We need 1,000 a year of the fixed lower half of a robot's telescopic column. Heights are from its lower end, which is welded to a foot plate; the top is at 825 mm.

Inside slides a 125 mm square steel tube. It bears on brass pads, 6.5 mm thick, on the −x and −y sides, 41 mm either side of centre at 585 and 809 mm; each pad has two M5 threads, one 47 mm from centre and 7 mm above the pad's middle, the other 35 mm from centre and 7 mm below it. On its +x and +y sides it carries steel strips, 22 mm wide, 38 mm either side of centre. It must be locked there without play.

A 10 mm index plunger (14 mm spigot, two M5 screws 44 mm apart) acts on −y at 725 mm. A stop must enter a 12 mm slot on +y at 595 mm. Three lines, one with a 28 mm plug, leave on −y near the foot. An 80 × 54 mm type plate goes on +x, with four M3 screws at 70 × 44 mm.

Emergency stops bring 600 Nm where the tubes overlap and 850 Nm at the foot.

I keep both tubes on one axis, so the pads fix the bore: 125 + 2 × 6.5 = 138 mm. A standard 150 × 150 × 6 mm box tube has just that, so I saw it to 825 mm and machine only openings and holes.

Eight M10 screws lock the inner tube, two at each of two heights on +x and +y, aimed at the strips. At 6 Nm each presses with about 3 kN, so a pair gives 6 kN. The heights are 160 mm apart, and 600 Nm asks 3.8 kN there. The 6 mm wall gives M10 four turns of thread. A ninth M10 thread takes the stop screw.

The cable window is 60 × 56 mm with 9 mm corners, which passes the plug with an edge profile fitted. It is also the weakest section: 850 Nm makes about 7 MPa there.

The −y wall has a notch at the top, 18 mm deep. Mouth, notch and window are chamfered by 0.3 mm in machining, which the program doesn't draw, and the tube is powder coated after welding.

The part in FreeCAD (millimetres):

```python
"""Outer column. Its lower end is at z = 95, so each z here is 95 more than the height from that end."""

import FreeCAD as App
import Part
from FreeCAD import Vector

CLEARANCE = {3: 3.4, 4: 4.5, 5: 5.5, 6: 6.6, 8: 10, 12: 13.5}
RAIL = (40, 80, 5)
FRAME_TOP = RAIL[1]
FOOT = (240, 296, 15)
OUTER, OUTER_TOP, OUTER_Z = (150, 150, 6), 920, FRAME_TOP + FOOT[2]
INDEX_Z = OUTER_TOP - 100
INDEX_SPIGOT = 14
INDEX_SCREWS = 44
STOP_Z = OUTER_TOP - 230
STRIP_Y = 38
LOCK_SCREW = 10
LOCK_HEIGHTS = (OUTER_TOP - 35, OUTER_TOP - 195)
PAD_Y = 41
PAD_SCREWS = ((6, 7), (-6, -7))
PAD_HEIGHTS = (OUTER_TOP - 16, OUTER_TOP - 240)
TYPE_PLATE_SCREWS = (70, 44)
TYPE_PLATE_Z = OUTER_Z + 55
OUTWARD = App.Rotation(Vector(1, 1, 1), 120)  # turns x along +y, y along +z and z along +x
OVERCUT = 1  # cutters stand out this far on both sides of the wall


def bore(d, depth):
    return Part.makeCylinder(d / 2, depth + 2 * OVERCUT, Vector(0, 0, -depth - OVERCUT))


def rounded_box(width, height, radius, length, z=0):
    """A box centred on the z axis, with its four upright edges rounded."""
    box = Part.makeBox(width, height, length, Vector(-width / 2, -height / 2, z))
    return box.makeFillet(radius, [e for e in box.Edges if e.BoundBox.ZLength > length / 2])


def box_section(size, length, z):
    width, height, wall = size
    outside = rounded_box(width, height, 1.5 * wall, length, z)
    inside = rounded_box(width - 2 * wall, height - 2 * wall, 0.5 * wall, length + 2 * OVERCUT, z - OVERCUT)
    return outside.cut(inside)


def on_side(tube, angle, across, z):
    """A place on the side of a column tube that faces the angle, z outward."""
    turn = App.Placement(Vector(0, 0, 0), App.Rotation(Vector(0, 0, 1), angle))
    return turn * App.Placement(Vector(tube[0] / 2, across, z), OUTWARD)


PAD_SIDES, LOCK_SIDES = (180, 270), (0, 90)  # the lock screws take up the tubes' tolerance, and press the inner one onto the pads
PAD_SCREW_PLACES = [on_side(OUTER, a, side * (PAD_Y + x), z + y)
                    for a in PAD_SIDES for z in PAD_HEIGHTS for side in (-1, 1) for x, y in PAD_SCREWS]
LOCK_PLACES = [on_side(OUTER, a, side * STRIP_Y, z) for a in LOCK_SIDES for z in LOCK_HEIGHTS for side in (-1, 1)]
INDEX_PLACE, STOP_PLACE = on_side(OUTER, 270, 0, INDEX_Z), on_side(OUTER, 90, 0, STOP_Z)
INDEX_SCREW_PLACES = [on_side(OUTER, 270, side * INDEX_SCREWS / 2, INDEX_Z) for side in (-1, 1)]
TYPE_SCREW_PLACES = [on_side(OUTER, 0, i * TYPE_PLATE_SCREWS[0] / 2, TYPE_PLATE_Z + j * TYPE_PLATE_SCREWS[1] / 2)
                     for i in (-1, 1) for j in (-1, 1)]
CABLE_WINDOW = (60, 56, 9)
CABLE_WINDOW_Z = OUTER_Z + 45
COLUMN_NOTCH = [(-38, 10), (-15, -18), (15, -18), (38, 10)]

part = box_section(OUTER, OUTER_TOP - OUTER_Z, OUTER_Z)

cutters = []
for places, d in ((PAD_SCREW_PLACES, CLEARANCE[5]), ([*LOCK_PLACES, STOP_PLACE], LOCK_SCREW), ([INDEX_PLACE], INDEX_SPIGOT),
                  (INDEX_SCREW_PLACES, 5), (TYPE_SCREW_PLACES, 3)):
    for place in places:
        cutters.append(bore(d, OUTER[2]).transformed(place.toMatrix()))

depth = OUTER[2] + 2 * OVERCUT
window = rounded_box(*CABLE_WINDOW, depth, -OUTER[2] - OVERCUT)
cutters.append(window.transformed(on_side(OUTER, 270, 0, CABLE_WINDOW_Z).toMatrix()))

points = [Vector(x, y, -OUTER[2] - OVERCUT) for x, y in COLUMN_NOTCH]
notch = Part.Face(Part.makePolygon(points + points[:1])).extrude(Vector(0, 0, depth))
notch = notch.makeFillet(8, [e for e in notch.Edges if e.BoundBox.ZLength > depth / 2 and e.CenterOfMass.y < 0])
cutters.append(notch.transformed(on_side(OUTER, 270, 0, OUTER_TOP).toMatrix()))

result = part.cut(cutters)
Part.show(result)
```
